The back of a guarded robot bay is closed by two see-through panes, one above the other. This is the lower one, which comes off alone for access to a conveyor. Heights are above the floor.

- It is screwed to the back faces of two posts, each 80 mm wide and 1,600 mm apart between centres. Each has M6 threads on its centre line at 200, 570 and 940 mm.
- A cross beam closes the bay up to 140 mm. The upper pane starts at 1,000 mm.
- Operators must see the conveyor through it.
- It keeps hands and splinters of glass in their places. Moving parts are at least 400 mm behind it.
- It is hosed down. 20 a year.

Glass is out in a place where bottles break, so I take clear PET sheet, 5 mm thick. The laser cuts it with a clear edge that needs no polishing.

The pane is 1,640 x 850 mm. That carries it 20 mm past each screw line and still leaves 20 mm of post showing, so both ends always lie on steel. It spans from 145 to 995 mm, with a 5 mm gap to the beam below and to the pane above. Either pane can be taken off without touching the other.

Six 7 mm holes take the M6 screws, with large washers to spread the clamping. The corners are rounded to 4 mm for the hands that carry it.

Held by the posts alone, the pane does not keep hands out, because it bows when someone leans on it. A push of 100 N at mid-span then moves it about 30 mm, once the screws have taken up the play in their holes. The top edge goes with it and opens the joint to the upper pane from 5 to about 25 mm. A hand gets through that, and for a slot over 20 mm ISO 13857 asks for 850 mm to moving parts, where only 400 mm is sure.

So I ask the frame's designer for a 50 x 50 x 2 mm steel tube, 1,520 mm long, welded from post to post behind this joint, flush with their back faces and with its middle at 997 mm. Both panes then lie over 20 mm on it and cannot be pushed in there. With this pane off, 832 mm of clear height is left between beam and tube for access.

The bottom edge can still bow in, but it moves over the top of the beam, which is 80 mm deep, so the gap there stays at 5 mm.

The model, in build123d:

```python
"""Low rear pane, drawn flat about its middle, which sits 570 mm above the floor; y points up, and z = 0 is the face that lies on the posts and the tube."""

from collections import namedtuple
from build123d import *

UP = (0, 0, 1)
RIGHT = (1, 0, 0)
LEFT = (-1, 0, 0)
BACK = (0, 1, 0)
FRONT = (0, -1, 0)
SIDES = (-1, 1)
CENTRE = [(0, 0)]
CUT = Mode.SUBTRACT


def row(count, pitch, middle=0):
    return [middle + (k - (count - 1) / 2) * pitch for k in range(count)]


def corners(along, across, middle=(0, 0)):
    return [(x, y) for x in row(2, along, middle[0]) for y in row(2, across, middle[1])]


Section = namedtuple("Section", "w h wall")
BEAM = Section(80, 80, 3)
BAY_W = 1520
SILL_Z = 60
POST_X, SILL_MID = (BAY_W + BEAM.w) / 2, SILL_Z + BEAM.h / 2
FRONT_Y, MID_Y, REAR_Y = -560, 1120, 2490
LONG_BAY, SHORT_BAY = MID_Y - FRONT_Y - BEAM.w, REAR_Y - MID_Y - BEAM.w
LONG_Y, SHORT_Y = (FRONT_Y + MID_Y) / 2, (MID_Y + REAR_Y) / 2
BAY_D = REAR_Y - FRONT_Y + BEAM.w
LONG_HOLES, SHORT_HOLES = row(5, 380), row(4, 380)
LOW_RAIL_Z, MID_RAIL_Z, WAIST_Z, HIGH_RAIL_Z, TOP_RAIL_Z = 1325, 1605, 1675, 2190, 2425
SKIN_T = 1
PANEL_T = 1.5
PANE_T = 5
PANE_LAP = 20
TRANSOM_HOLES = 22
WINDOW_TOP, PANEL_FOOT = HIGH_RAIL_Z - TRANSOM_HOLES, HIGH_RAIL_Z + TRANSOM_HOLES
FASCIA_Z = (2135, 2410)
REAR_PANES, PANE_END = {"Rear pane": (1725, 1450), "Low rear pane": (570, 850)}, 55  # middles and heights; parted behind the conveyor
SIDE_Z = 765
CONVEYOR_BEAM_Z = SIDE_Z - BEAM.h / 2


def at(x, y, z, way=UP, along=None):
    """A place whose z points the given way; seen from there its x runs to the right, unless it is named."""
    sideways = {RIGHT: BACK, LEFT: FRONT, BACK: LEFT}.get(way, RIGHT)
    return Plane((x, y, z), x_dir=along or sideways, z_dir=way).location


def pad(w, h, z0, z1, spots=CENTRE, r=0, mode=Mode.ADD):
    with BuildSketch(Plane.XY.offset(z0)) as outline:
        with Locations(*spots):
            RectangleRounded(w, h, r) if r else Rectangle(w, h)
    extrude(outline.sketch, z1 - z0, mode=mode)


def side_holes(d, face, points, depth, sink=0):
    """Holes in the face that looks the given way, countersunk at 90 degrees to the diameter sink."""
    inward = (Align.CENTER, Align.CENTER, Align.MAX)
    with Locations(*[at(*p, face) for p in points]):
        Cylinder(d / 2, depth, align=inward, mode=CUT)
        if sink:
            Cone(d / 2, sink / 2, (sink - d) / 2, align=inward, mode=CUT)


def holes(d, spots, top, depth=None, sink=0):
    """Holes from the height top down to z = 0, or to their depth."""
    side_holes(d, UP, [(x, y, top) for x, y in spots], depth or top, sink)


Sheet = namedtuple("Sheet", "w h t spots")
WINDOW_APRON = [(u, CONVEYOR_BEAM_Z - (WINDOW_TOP + LOW_RAIL_Z) / 2) for u in SHORT_HOLES[2:]]
GUARDS = {
    "Left panel": Sheet(BAY_D - 2 * BEAM.w, TOP_RAIL_Z - WAIST_Z + 2 * PANE_LAP, SKIN_T,
                        [(y + dy - (FRONT_Y + REAR_Y) / 2, v) for y, places in ((LONG_Y, LONG_HOLES), (SHORT_Y, SHORT_HOLES))
                         for dy in places for v in row(2, TOP_RAIL_Z - WAIST_Z)]),
    "Right panel": Sheet(SHORT_BAY - 10, TOP_RAIL_Z - PANEL_FOOT + 2 * PANE_LAP, SKIN_T, [(u, v) for u in SHORT_HOLES for v in row(2, TOP_RAIL_Z - PANEL_FOOT)]),
    "Low panel": Sheet(SHORT_BAY - 110, CONVEYOR_BEAM_Z - SILL_MID + 2 * PANE_LAP, SKIN_T, corners(2 * SHORT_HOLES[-1], CONVEYOR_BEAM_Z - SILL_MID)),
    "Fascia": Sheet(2 * (POST_X + PANE_LAP), FASCIA_Z[1] - FASCIA_Z[0] + 70, PANEL_T, corners(2 * POST_X, FASCIA_Z[1] - FASCIA_Z[0])),
    "Side window": Sheet(SHORT_BAY - 10, WINDOW_TOP - LOW_RAIL_Z + 2 * PANE_LAP, PANE_T,
                         [(u, z - (WINDOW_TOP + LOW_RAIL_Z) / 2) for u in SHORT_HOLES for z in (LOW_RAIL_Z, MID_RAIL_Z, WINDOW_TOP)] + WINDOW_APRON),
    "Front window": Sheet(LONG_BAY - 10, TOP_RAIL_Z - WAIST_Z + 2 * PANE_LAP, PANE_T, [(u, v) for u in LONG_HOLES for v in row(2, TOP_RAIL_Z - WAIST_Z)]),
    "Low window": Sheet(520, WAIST_Z - LOW_RAIL_Z + 2 * PANE_LAP, PANE_T, corners(SHORT_HOLES[1] - SHORT_HOLES[0], WAIST_Z - LOW_RAIL_Z)),
    **{name: Sheet(2 * (POST_X + PANE_LAP), h, PANE_T, [(s * POST_X, v) for s in SIDES for v in row(3, h / 2 - PANE_END)]) for name, (_, h) in REAR_PANES.items()},
}
sheet = GUARDS["Low rear pane"]

with BuildPart() as panel:
    pad(sheet.w, sheet.h, 0, sheet.t, r=4)
    holes(7, sheet.spots, sheet.t)

result = panel.part
```
